An energy chain, with its cables under 20 N, rolls along the top of an instrument's rear housing, and this part is both its track and the housing's roof. With x from the middle, y from the supporting beam's rear face and z from the track's surface, the beam offers a ledge 18 mm deep with M4 threads at y 10 and x −549, −537, −380, −200, 0, 150, 350, 534 and 578; side plates stand at x ±590.5. The rear panel's inner face is at y 80, and its M4 screws arrive at z −14, x 0, ±285 and ±570. The chain's fixed end takes M3 screws at x −3, y 26 and 70, cables rise through a grommet for a 36 mm hole at x 78, y 48, and a 5 mm sensor passes down at x 556, y 10. Forty a year are made, for a room where solvents are used.

One bend makes roof and rear flange from a single 1.9 mm sheet of 5052, 1,180 mm long. The flat top gives the chain an unbroken track. The flange, 22 mm deep, stiffens the free edge and takes the rear panel's screws.

The sheet holds fewer than three turns of an M4 thread, so the threads are pressed-in nuts: 5.4 mm holes in the flange for M4 and 4.2 mm holes in the top for the chain's M3. The flange holes lie 14 mm down, well below the bend, whose inside radius equals the sheet's thickness.

Along the ledge there are nine 4.5 mm clearance holes, with a 7 mm hole for the sensor. The ends stop 0.4 mm short of the side plates. Laser cutting places all these holes before bending, and powder coating protects the sheet.

CAD program (FreeCAD, mm):

```python
"""Chain tray. The top of the housing behind the beam; z = 0 is its upper face, y = 616 the beam's rear face"""

import math

import FreeCAD as App
import Part
from FreeCAD import Vector

NY = Vector(0, -1, 0)
CLEAR = {2: 2.4, 2.5: 2.9, 3: 3.4, 4: 4.5, 5: 5.5, 6: 6.6}
WIDTH = 1200
SIDE_T = 9.53
INNER = WIDTH / 2 - SIDE_T
REAR_Y = 696
PANEL_T, SEAM = 1.9, 0.4
REAR_SCREW_X, REAR_SCREW_Z = [-570, -285, 0, 285, 570], (149, 446)
BEAM_Y = (500, 616)
TRAY_Z = 460
TRAY_FLANGE = 22
LEDGE_Y = 626
TRAY_SCREW_X = [-380, -200, 350]
TRAY_BLOCK_X = -543
TRAY_BLOCK_SCREWS = (-6, 6)
TRAY_HOLE, TRAY_HOLE_D = (78, 664), 36
CHAIN_GUIDE_SCREW_X = [0, 150]
SENSOR_X = 556
SENSOR_BLOCK_SCREW = 22
CHAIN_Y = 664
CHAIN_START = 15
LUG_Y = 22
LUG_X = -18


def discs(d, points):
    return [Part.makeCylinder(d / 2, PANEL_T, Vector(x, y, -PANEL_T)) for x, y in points]


def boss(d, points, along, length):
    return [Part.makeCylinder(d / 2, length, Vector(*p), along) for p in points]


def folded(x, front_y, rear_y, bottom_z, thickness, length):
    """Sheet with its upper face at z = 0, bent down at the rear at an inside radius of one thickness."""
    inside, outside = thickness, 2 * thickness
    bend_y, bend_z = rear_y - outside, -outside

    def on_bend(radius, angle):
        a = math.radians(angle)
        return Vector(x, bend_y + radius * math.cos(a), bend_z + radius * math.sin(a))

    front_top = Vector(x, front_y, 0)
    front_under = Vector(x, front_y, -thickness)
    flange_outer = Vector(x, rear_y, bottom_z)
    flange_inner = Vector(x, rear_y - thickness, bottom_z)
    section = Part.Wire([
        Part.LineSegment(front_top, on_bend(outside, 90)).toShape(),
        Part.Arc(on_bend(outside, 90), on_bend(outside, 45), on_bend(outside, 0)).toShape(),
        Part.LineSegment(on_bend(outside, 0), flange_outer).toShape(),
        Part.LineSegment(flange_outer, flange_inner).toShape(),
        Part.LineSegment(flange_inner, on_bend(inside, 0)).toShape(),
        Part.Arc(on_bend(inside, 0), on_bend(inside, 45), on_bend(inside, 90)).toShape(),
        Part.LineSegment(on_bend(inside, 90), front_under).toShape(),
        Part.LineSegment(front_under, front_top).toShape(),
    ])
    return Part.Face(section).extrude(Vector(length, 0, 0))


LEDGE_SCREW_X = [TRAY_BLOCK_X + x for x in TRAY_BLOCK_SCREWS] + TRAY_SCREW_X + CHAIN_GUIDE_SCREW_X + [SENSOR_X - SENSOR_BLOCK_SCREW, SENSOR_X + SENSOR_BLOCK_SCREW]
CHAIN_FOOT_SCREWS = [(CHAIN_START + LUG_X, CHAIN_Y + s * LUG_Y) for s in (-1, 1)]

half = INNER - SEAM
tray = folded(-half, BEAM_Y[1] + SEAM, REAR_Y, -TRAY_FLANGE, PANEL_T, 2 * half)

holes = discs(CLEAR[4], [(x, LEDGE_Y) for x in LEDGE_SCREW_X])
holes += discs(7, [(SENSOR_X, LEDGE_Y)])
holes += discs(4.2, CHAIN_FOOT_SCREWS)
holes += discs(TRAY_HOLE_D, [TRAY_HOLE])
holes += boss(5.4, [(x, REAR_Y, REAR_SCREW_Z[1] - TRAY_Z) for x in REAR_SCREW_X], NY, PANEL_T)
tray = tray.cut(holes)

result = tray
Part.show(result)
```
